At the far end of a belt axis, a 15 mm wide HTD 3M belt turns back round this idler, which has to match a 14-tooth driving pulley. It sits on a ground steel shaft of 6.004 mm diameter that turns with it in ball bearings, and has 15.8 mm between two guide flanges. The belt loads it with 320 N at up to 3000 rpm; no torque is taken off. It is fitted once and never has to come off the shaft. 500 are needed each year.

With no torque to pass on, the idler needs neither key nor set screw. It is bonded to the shaft with retaining compound, which also leaves the small body whole.

It is sawn from toothed 7075-T6 bar, then faced, drilled and reamed in a collet that holds it by its teeth, so the bore runs true to them. Hard anodising protects the teeth from the belt. The bore is plugged meanwhile: a layer 0.03 mm thick grows by half of that on each side, and would take 0.03 mm off the diameter, so that the shaft no longer went in.
- Fourteen grooves match the driving pulley, and the width is the full 15.8 mm, which gives the belt 0.8 mm of play.
- The bore is 6.03 mm, which leaves 0.026 mm on the diameter for the compound. The belt's load on it is 320 / (6 x 15.8) = 3.4 MPa.
- Between groove floor and bore, 2 mm of metal remains.
- Chamfers of 0.4 mm at both ends lead the shaft in.

The model, in build123d:

```python
"""Pulley. The idler: it carries no torque, and is bonded to its shaft."""

import math
from build123d import *

LEAD_IN = 0.4
BELT_PITCH = 3
BELT_LAND = 0.38
TEETH = 14
TRAVEL_A_TURN = TEETH * BELT_PITCH
PITCH_R = TRAVEL_A_TURN / (2 * math.pi)
PULLEY_R, PULLEY_W = PITCH_R - BELT_LAND, 15.8
GROOVE_W, GROOVE_DEEP, TIP_R = 2, 1.28, 0.25
IDLER_D = 6
SLIP_FIT = 0.03
DOWN = (Align.CENTER, Align.CENTER, Align.MAX)
FACING = {"+x": (0, 90, 0), "-x": (0, -90, 0), "+y": (-90, 0, 0), "-y": (90, 0, 0), "+z": (0, 0, 0), "-z": (180, 0, 0)}


def at(x, y, z, facing="+z"):
    """A place whose own z points the way named."""
    return Location((x, y, z), FACING[facing])


def blind(d, depth):
    Cylinder(d / 2, depth, align=DOWN, mode=Mode.SUBTRACT)


def lead_in(d, size=LEAD_IN):
    Cone(d / 2, d / 2 + size, size, align=DOWN, mode=Mode.SUBTRACT)


GROOVE_R = PULLEY_R - GROOVE_DEEP + GROOVE_W / 2  # to the centre of a groove's round floor


def toothed_section():
    """The section of the hobbed pulley bar."""
    with BuildSketch() as section:
        Circle(PULLEY_R)
        with PolarLocations(GROOVE_R, TEETH):
            Circle(GROOVE_W / 2, mode=Mode.SUBTRACT)
        fillet([tip for tip in section.vertices() if math.hypot(tip.X, tip.Y) > GROOVE_R], TIP_R)
    return section.sketch


with BuildPart() as pulley:
    extrude(toothed_section(), PULLEY_W / 2, both=True)
    with Locations(at(0, 0, PULLEY_W / 2), at(0, 0, -PULLEY_W / 2, "-z")):
        blind(IDLER_D + SLIP_FIT, PULLEY_W)
        lead_in(IDLER_D + SLIP_FIT)

result = pulley.part
```
